- Job: cover a robot's foot and keep knocks and dirt off its metal core.
- Datum: the crossing of the ankle's axes; X forward, Y left, Z up.
- Foot plate: top at Z = −49, X = −72 to 161, 84 mm wide. Two ribs on it reach Z = −37, out to Y = ±27.5. Three M3 screws come up through it at (70, 0) and (128, ±18).
- Ankle block: rises from the plate between X = −61 and 25.5, Y = ±20.
- Rod bosses over the heel, at X = −52: from Y = ±20 to ±33, undersides at Z = −14. The rod ends outside them come down to Z = −17.5.
- Sole: top at Z = −57, X = −79 to 179, 110 mm wide.
- Shank: its front lies 22 mm ahead of the ankle from 29 mm up. The foot tips up 40° toward it.
- Knocks at walking pace. 200 a year.

I make the shoe one shell, open below, printed in PA12 and painted. PA12 takes knocks, and printing allows the hollow toe and its inner bosses without a mould.

The shell is 251 mm long, 106 wide and 2 mm thick. Its heel stays low, with the roof near Z = −27, because the rod bosses pass 13 mm above it. Only from X = 54 on does it rise to Z = −5. With the toe up 40° that point still lies some 20 mm ahead of the shank.

The ankle block comes through an opening of 93 × 46 mm, with 3 mm free at the sides and 2 mm or more at the ends.

Three solid bosses, 10 mm across, reach from the roof down to the plate. They have 4 mm holes for M3 threaded inserts, since screws straight into nylon wear out when the shoe comes off often. The lower edge stops 0.2 mm above the sole, so the shoe sits on its bosses.

CAD program (FreeCAD, mm):

```python
"""Shoe."""

import math
import FreeCAD as App
import Part
from FreeCAD import Vector

ANKLE_HEIGHT = 62
FAR = 600


def peg(d, at, length):
    return Part.makeCylinder(d / 2, length, at)


def spline(points, start, end):
    """A smooth cubic edge through points at parameters 0, 1, 2..., with these exact end derivatives."""
    last = len(points) - 1
    ratios, slopes = [0], [start]
    for i in range(1, last):
        ratio = 1 / (4 - ratios[-1])
        slopes.append(((points[i + 1] - points[i - 1]) * 3 - slopes[-1]) * ratio)
        ratios.append(ratio)
    slopes.append(end)
    for i in range(last - 1, 0, -1):
        slopes[i] = slopes[i] - slopes[i + 1] * ratios[i]

    poles = [points[0], points[0] + start / 3]
    for i in range(1, last):
        poles.append((points[i] + slopes[i] / 3) * 2 - (points[i + 1] - slopes[i + 1] / 3))
    poles += [points[-1] - end / 3, points[-1]]
    curve = Part.BSplineCurve()
    curve.buildFromPolesMultsKnots(poles, [4] + [1] * (last - 1) + [4], [float(k) for k in range(last + 1)], False, 3)
    return curve.toShape()


def section(x, y0, y1, z0, z1, n, mid):
    """The outline across X at x. n: 2 an ellipse, 3 full, 6 nearly square."""
    y, half, edges = (y0 + y1) / 2, (y1 - y0) / 2, []
    for high in (z1 - mid, z0 - mid):
        turns = [k * math.pi / 200 for k in range(201)]
        rise = [abs(math.sin(t)) ** (2 / n) if 0 < k < 200 else 0 for k, t in enumerate(turns)]
        fine = [(y + half * math.copysign(abs(math.cos(t)) ** (2 / n), math.cos(t)), mid + high * r) for t, r in zip(turns, rise)]
        run = [0]
        for a, b in zip(fine, fine[1:]):
            run.append(run[-1] + math.dist(a, b))
        points, i = [Vector(x, *fine[0])], 0
        for k in range(1, 12):
            s = run[-1] * k / 12
            while run[i + 1] <= s:
                i += 1
            t = (s - run[i]) / (run[i + 1] - run[i])
            points.append(Vector(x, *(a + (b - a) * t for a, b in zip(fine[i], fine[i + 1]))))
        points.append(Vector(x, *fine[-1]))
        way = Vector(0, 0, math.copysign(run[-1] / 12, high))
        edges.append(spline(points, way, way * -1))
    return Part.Wire(edges)


def rounded(row, depth):
    """Rows that close an end over depth as a dome."""
    x, y0, y1, z0, z1, n, mid = row
    y, out = (y0 + y1) / 2, []
    for f in (0.12, 0.2, 0.3, 0.4, 0.5, 0.6, 0.7, 0.8, 0.87, 0.93, 0.97, 0.99, 1):
        out.append((x + depth * (1 - math.sqrt(1 - f * f)), y + (y0 - y) * f, y + (y1 - y) * f,
                    mid + (z0 - mid) * f, mid + (z1 - mid) * f, n, mid))
    return out


def even(rows):
    """Rows that close up toward the ends, on curves that pass through the given ones and never overshoot them."""
    steps = [math.hypot(b[0] - a[0], max(abs(v - u) for u, v in zip(a[1:5], b[1:5]))) for a, b in zip(rows, rows[1:])]
    rates = [[(v - u) / h for u, v in zip(a, b)] for a, b, h in zip(rows, rows[1:], steps)]
    slopes = [rates[0], *([2 * p * q / (p + q) if p * q > 0 else 0 for p, q in zip(a, b)] for a, b in zip(rates, rates[1:])), rates[-1]]
    out, count = [], min(max(round(sum(steps) / 12), 14), 32)
    for i in range(count):
        s, k = sum(steps) * (i / (count - 1) - 0.11 * math.sin(math.tau * i / (count - 1))), 0
        while k < len(steps) - 1 and s > steps[k]:
            s, k = s - steps[k], k + 1
        t, h = s / steps[k], steps[k]
        out.append([(1 + 2 * t) * (1 - t) ** 2 * a + t * (1 - t) ** 2 * h * p + t * t * (3 - 2 * t) * b + t * t * (t - 1) * h * q
                    for a, b, p, q in zip(rows[k], rows[k + 1], slopes[k], slopes[k + 1])])
    return out


def body(rows, wall, start, end):
    """A smooth solid along X through rows (x, y0, y1, z0, z1, n, mid), its ends domed over start and end; with wall, the room inside it."""
    if wall:
        near = [(rows[max(k - 1, 0)], rows[min(k + 1, len(rows) - 1)]) for k in range(len(rows))]
        rows = [(r[0], *(r[i] + wall * math.hypot(1, (b[i] - a[i]) / (b[0] - a[0])) * (1 if i % 2 else -1) for i in range(1, 5)), *r[5:])
                for r, (a, b) in zip(rows, near)]
    for way, depth in ((1, start), (-1, end)):
        first, *rest = rows[::way]
        first = (first[0] + way * wall, *first[1:])
        rows = (rounded(first, way * max(depth - wall, 1)) + rest)[::way]
    return Part.makeLoft([section(*r) for r in even(rows)], True, False, False, 8)


WALL, SEAM = 2, 0.2  # shell wall; the gap between the shoe's lower edge and the sole
SOLE_TOP = 5 - ANKLE_HEIGHT
SHOE_ROWS = [(-76, -34, 34, -78, -28, 3, -54), (-25, -35, 35, -78, -27, 3, -54), (15, -37, 37, -88, -20, 2.8, -54), (54, -46, 46, -103, -5, 2.5, -54),
             (176, -53, 53, -103, -5, 2.5, -54)]


def shoe_skin(wall=0):
    return body(SHOE_ROWS, wall, start=30, end=78)


ANKLE_LEVER = (-52, -5)
FOOT_TOP = SOLE_TOP + 8
SHOE_SCREWS = [(70, 0), (128, -18), (128, 18)]

bosses = [peg(10, Vector(x, y, FOOT_TOP), 60) for x, y in SHOE_SCREWS]
shoe = shoe_skin().cut(shoe_skin(WALL).cut(bosses))
shoe = shoe.cut(Part.makeBox(2 * FAR, 2 * FAR, SOLE_TOP + SEAM + FAR, Vector(-FAR, -FAR, -FAR)))

x0 = ANKLE_LEVER[0] - 11
opening = Part.makeBox(30 - x0, 46, 30 - FOOT_TOP, Vector(x0, -23, FOOT_TOP))
opening = opening.makeFillet(5, [e for e in opening.Edges if e.BoundBox.ZLength > 1])
shoe = shoe.cut(opening)
shoe = shoe.cut([peg(4, Vector(x, y, FOOT_TOP - 1), 9) for x, y in SHOE_SCREWS])

result = shoe
Part.show(result)
```
